A police drone's forward camera and status lamp need a holder at the front of the frame, 100 a year, outdoors in rain. Take the front edge and top face of the lower frame plate as datum. The plate is 76 mm wide there and has two M3 holes, 10 mm behind the edge and 24 mm to each side. The camera is 41 mm wide, 21 high and 21 deep. Its centre lies 0.5 mm below the datum face and its back 3 mm ahead of the edge, with an M2.5 thread in each side 14 mm ahead of the edge. Above it goes a self-adhesive lamp bar, 54 x 5 mm and 3 mm thick, centred 14 mm up, with a lead at its back. The canopy leaves 40 mm above the plate at the nose. Its side edges climb from 41 mm there to 46 mm at 42 mm behind the plate's edge, and the gap below them should be closed.

The shape is a small open box with cheeks and a lamp seat, which suits powder printing in PA12 and needs no tool at this volume. Walls and floor are 2 mm. The sides stand 39 mm high at the front and slope up to 44 mm at the back, which leaves about 2 mm to the canopy's edge, and at least 1 mm under the canopy at the nose. Level sides of 33 mm would not close the gap: 8 mm would stay open at the front and 13 mm at the back.

Two 4 mm cheeks hang down beside the camera, 41.6 mm apart, so the camera slips in with 0.3 mm each side and its two side screws pull the cheeks onto it. The front is open where the camera looks out. The lamp's seat is a flat face 56 x 7.3 mm, directly above the camera, with a 3 mm hole for the lead. The floor reaches back only far enough to take the two plate screws; behind them it is open.

CAD program (CadQuery, mm):

```python
"""Nose bracket. The plate's top face is at z = -19 and its front edge at y = -222; the nose points to -y."""

import cadquery as cq

M3_HOLE = 3.4
M25_HOLE = 2.9
FRAME_HALF = 19


def both_sides(half):
    """A whole outline from its right half, which runs from nose to tail."""
    return half + [(-x, *rest) for x, *rest in reversed(half)]


NOSE_PLATE = (38, -222)
CAMERA = (41, 21, 21)
CAMERA_Y = -246
CAMERA_Z = -19.5
CAMERA_SCREW_Y = -236
STATUS_LAMP, STATUS_Z, STATUS_Y = (54, 3, 5), -5, -237
BRACKET_WALL, BRACKET_SCREWS, BRACKET_FRONT, BRACKET_BACK = 2, [(-24, -212), (24, -212)], (29, -233), (54, -180)
BRACKET_SIDES = (39, 44)  # height of the sides at the front and at the back, 2 below the canopy's edges
CHEEK_T, CAMERA_PLAY = 4, 0.3

(back_x, back_y), (face_x, face_y), (front_x, front_y) = BRACKET_BACK, BRACKET_FRONT, NOSE_PLATE
wall, cheek = BRACKET_WALL, CAMERA[0] / 2 + CAMERA_PLAY
camera_top = CAMERA_Z + CAMERA[2] / 2 + 0.5

# side walls, seen under the canopy's eaves
part = (
    cq.Workplane("XY", origin=(0, 0, -FRAME_HALF))
    .polyline(both_sides([(face_x, face_y), (back_x, back_y)]))
    .close()
    .extrude(BRACKET_SIDES[1] + 1)
)
# their tops climb with the canopy's edges
part = part.cut(
    cq.Workplane("YZ")
    .polyline([(face_y, BRACKET_SIDES[0] - FRAME_HALF), (back_y, BRACKET_SIDES[1] - FRAME_HALF), (back_y, 40), (face_y, 40)])
    .close()
    .extrude(60, both=True)
)
part = part.cut(
    cq.Workplane("XY", origin=(0, 0, wall - FRAME_HALF))
    .polyline(both_sides([(face_x - wall + 0.7, face_y + wall), (back_x - wall, back_y + 1)]))
    .close()
    .extrude(50)
)
part = part.cut(
    cq.Workplane("XY", origin=(0, 0, -FRAME_HALF))
    .polyline(both_sides([(front_x - 2, -204), (back_x - 7, back_y + 1)]))
    .close()
    .extrude(wall)
)
# seat of the status lamp
part = part.union(
    cq.Workplane("XY", origin=(0, STATUS_Y, camera_top))
    .box(STATUS_LAMP[0] + 2, face_y + wall - STATUS_Y, 7.3, centered=(True, False, False))
)
# cheeks that hold the camera
part = part.union(
    cq.Workplane("XY", origin=(0, CAMERA_SCREW_Y - 4, camera_top - 16))
    .box(2 * (cheek + CHEEK_T), front_y - 2 - (CAMERA_SCREW_Y - 4), 16, centered=(True, False, False))
)
part = part.cut(
    cq.Workplane("XY", origin=(0, CAMERA_Y, camera_top - 30))
    .box(2 * cheek, CAMERA[1] + 1.5, 30, centered=(True, False, False))
)
part = part.cut(
    cq.Workplane("YZ", origin=(40, CAMERA_SCREW_Y, CAMERA_Z)).circle(M25_HOLE / 2).extrude(-70)
)
# the lamp's lead
part = part.cut(
    cq.Workplane("XZ", origin=(0, STATUS_Y, STATUS_Z)).circle(3 / 2).extrude(-10)
)
part = part.cut(
    cq.Workplane("XY", origin=(0, 0, -10)).pushPoints(BRACKET_SCREWS).circle(M3_HOLE / 2).extrude(-10)
)

result = part
```
